A robotic mower needs a guard under its nose that keeps stones and feet from running under the chassis and against the front wheels. Datum: ground z = 0, wheel axle y = 0, nose toward -y, middle x = 0.

- Chassis nose: face at y = -147 up to x = ±117, corners cut back to x = ±158, y = -101.5. Its underside rises from z = 60 at y = -124 to the face at z = 86.
- Screws: three of 3.5 mm, driven from below into the floor (z = 60) at x = 0 and ±112.5, y = -111.
- Charging recess in the nose: its surround is 105 wide and starts at z = 91.5.
- Wheels: radius 107.5 about the axle at z = 107.5, tread from x = ±185 to ±219.5.
- Room: x = ±215, y = -165, nothing below z = 50.
- Load: 100 N rearward. Outdoors, sun and wet grass.
- 60,000 a year.

The push is rearward, so the guard lies directly against the chassis nose and the screws only hold it in place. A band runs across the nose. In the middle its top drops to z = 86.5, below the charging recess.

Seven teeth, 8 mm wide at 37.5 mm pitch, reach down from the band to z = 56. At that pitch the middle tooth and the outer two fall on the three screws, and each of these ends in a tab under the floor.

Wings run out to x = ±213.5, in front of the wheels, and their backs stay 5 mm clear of the spikes. Wings that ended at x = ±198 would cover only the inner 13 mm of the 34.5 mm tread, and stones and feet could still run against the outer 21.5 mm. These cover 28.5 mm and leave 6 mm of tread bare, or up to 19 mm at the top, where their ends slope inward and are rounded. The draft adds 0.4 mm at their backs, so 1.1 mm of the room is left on each side for the moulding's tolerance.

It is moulded in PP-GF30, stiff and indifferent to water, with 3 mm walls. The grade must be UV-stabilised, because plain PP turns brittle in the sun. The mould opens forward with 0.6° of draft. The screw holes lie across that direction, so one slide carries their three pins.

The part in CadQuery (millimetres):

```python
"""Front guard."""

from math import atan2, cos, radians, tan
import cadquery as cq


def both(half):
    """An outline from its half on +x."""
    return half + [(-p[0], *p[1:]) for p in reversed(half) if p[0]]


def rect(width, length, r=0, x=0, y=0):
    return [(x + i * width / 2, y + j * length / 2, r) for i, j in ((-1, -1), (1, -1), (1, 1), (-1, 1))]


BIG, MID, SMALL = 4.2, 3.5, 2.9
CLEAR = {BIG: 4.6, MID: 4, SMALL: 3.4}
ROOT_R = 0.8
TUB_SIZE_Z = 140
FLOOR_Z = 60
TUB_PLAN = both([(117, -147, 20), (158, -101.5, 12), (158, 190, 25), (66, 336, 20)])
TUB_KEEL = [(-160, 102.5), (-124, FLOOR_Z, 12), (360, FLOOR_Z), (360, 240), (-160, 240)]
GUARD_SCREWS = [(-112.5, -111), (0, -111), (112.5, -111)]
GUARD_WALL, GUARD_Z, GUARD_DRAFT, TOOTH_PITCH, TOOTH_W = 3, 56.4, 0.6, 37.5, 8
GUARD_BAND = both([(41, 77.5, 8), (66, 89, 8), (121, 89, 8), (150, GUARD_Z), (164, GUARD_Z), (126, 99, 14), (64, 99, 10), (41, 86.5, 10)])  # x, z
GUARD_SEAM = both([(41, 82.6, 9), (65, 94.6, 9), (124, 94.6, 11), (153.2, 62), (154.2, 62), (124.4, 95.4, 11.8), (64.8, 95.4, 9.8), (40.8, 83.4, 8.2)])  # x, z
GUARD_FRONT = [(-152, 105), (-151, 86, 30), (-142, 50), (-80, 50), (-80, 105)]
WING = [(128, 84.5), (152, GUARD_Z + 0.2), (213.5, GUARD_Z + 0.2, 3), (213.5, 68, 4), (203.5, 90, 5), (128, 90)]  # x, z; the draft adds 0.4 at its back, and the room ends at 215
WING_FRONT = [(-141.5, 50), (-142, 65, 3), (-133, 70, 3), (-129, 96), (-80, 96), (-80, 50)]
WING_BACK = [(-103, 40), (-105, 66), (-119, 90), (-121, 130)]


def outline(points, inset=0.0, on="XY", z=0.0):
    """A closed outline with rounded corners, moved inward by inset, at height z over a plane."""
    spots = [cq.Vector(p[0], p[1]) for p in points]
    hand = 1 if sum(a.cross(b).z for a, b in zip(spots, spots[1:] + spots[:1])) > 0 else -1
    path = cq.Workplane(on).workplane(offset=z)
    for k, p in enumerate(points):
        come, go = (spots[k] - spots[k - 1]).normalized(), (spots[(k + 1) % len(spots)] - spots[k]).normalized()
        turn = atan2(come.cross(go).z, come.dot(go))
        left = cq.Vector(-(come + go).y, (come + go).x).normalized()
        corner = spots[k] + left * (hand * inset / cos(turn / 2))
        way = 1 if turn > 0 else -1
        r = max(p[2] - way * hand * inset, 0.3) if len(p) > 2 and p[2] else 0
        reach = r * tan(abs(turn) / 2)
        start, end = corner - come * reach, corner + go * reach
        path = path.lineTo(start.x, start.y) if k else path.moveTo(start.x, start.y)
        if r:
            middle = corner + left * (way * r * (1 / cos(turn / 2) - 1))
            path = path.threePointArc((middle.x, middle.y), (end.x, end.y))
    return path.close()


def drafted(points, z0, z1, draft=1.0, inset=0.0, at=None, on="XY"):
    """The outline from z0 to z1, true to size at z0 or at; it narrows toward +z by the draft."""
    true = z0 if at is None else at
    wires = [outline(points, inset + (z - true) * tan(radians(draft)), on, z).val() for z in (z0, z1)]
    return cq.Workplane(obj=cq.Solid.makeLoft(wires, True))


def slab(points, z0, z1, inset=0.0, on="XY"):
    return outline(points, inset, on, z0).extrude(z1 - z0)


def across(points, inset=0.0, x0=-300, x1=300):
    """A side outline (y, z) drawn out along x."""
    return slab(points, x0, x1, inset, "YZ")


def eased(room, radius):
    """A room with its sharp front edges rounded, so that it leaves fillets where it is cut out."""

    def sharp(edge):
        middle = edge.positionAt(0.5)
        if middle.y >= -100 or edge.Length() <= 0.01:
            return False
        normals = [face.normalAt(middle) for face in edge.ancestors(room.val(), "Face")]
        return normals[0].getAngle(normals[-1]) > radians(25)

    return room.edges().filter(sharp).fillet(radius)


def tub_hull():
    return drafted(TUB_PLAN, 50, 215, -1, at=TUB_SIZE_Z).intersect(across(TUB_KEEL))


def guard_body(inset=0.0, radius=0.0):
    """Band, teeth and wings as a solid, inset from their skin; as a room it has its front edges rounded."""

    def roomy(points):
        return [(*p[:2], max(p[2], inset + 2 * radius)) if p[2:] else p for p in points]

    def rounded(part):
        return eased(part, radius) if radius else part

    def along(points):
        return drafted(points, 95, 156, GUARD_DRAFT, inset, at=145, on="XZ")

    band = rounded(along(GUARD_BAND).intersect(across(GUARD_FRONT, inset)))
    wing = rounded(along(roomy(WING)).intersect(across(roomy(WING_FRONT), inset)))
    others = cq.Workplane().add(wing).add(wing.mirror("YZ"))
    for k in range(-3, 4):
        x, top = TOOTH_PITCH * k, 84 if abs(k) < 2 else 95.5
        tooth = along([(x - TOOTH_W / 2, GUARD_Z, 1.5), (x + TOOTH_W / 2, GUARD_Z, 1.5), (x + TOOTH_W / 2, top), (x - TOOTH_W / 2, top)])
        others = others.add(tooth.intersect(across(GUARD_FRONT, inset + 0.8)))
    return band.union(others)


def guard_back():
    """What the guard lies against: the tub, and the room of the wheels. The steps between them lean, for the mould's shut-off."""
    behind_wings = across(WING_BACK + [(0, 130), (0, 40)])
    behind_teeth = drafted(rect(250, 70, 0, 0, 75), 90, 126, 4, at=126, on="XZ")
    beneath_floor = drafted(TUB_PLAN, 50, 215, -1, at=TUB_SIZE_Z).intersect(
        across([(-124, FLOOR_Z + 0.3), (-90, FLOOR_Z - 1.8), (-90, 70), (-124, 70)])
    )
    return tub_hull().union(behind_wings).union(behind_teeth).union(beneath_floor)


def guard_tabs():
    return [
        drafted(rect(12, FLOOR_Z - GUARD_Z, 0, x, (FLOOR_Z + GUARD_Z) / 2), 103, 128, -GUARD_DRAFT, at=-y, on="XZ")
        for x, y in GUARD_SCREWS
    ]


room = guard_body(GUARD_WALL, ROOT_R).cut(
    across([(-150, 50), (-150, FLOOR_Z + 0.6), (-120, FLOOR_Z + 0.15), (-120, 50)], 0, -120, 120)
)
seam = slab(GUARD_SEAM, 135, 156, on="XZ").cut(across(GUARD_FRONT, 0.5))

guard = guard_body().cut(room).cut(guard_back()).cut(seam)
for tab in guard_tabs():
    guard = guard.union(tab.cut(tub_hull()))
guard = guard.cut(
    cq.Workplane("XY").workplane(offset=50).pushPoints(GUARD_SCREWS).circle(CLEAR[MID] / 2).extrude(12)
)

result = guard
```
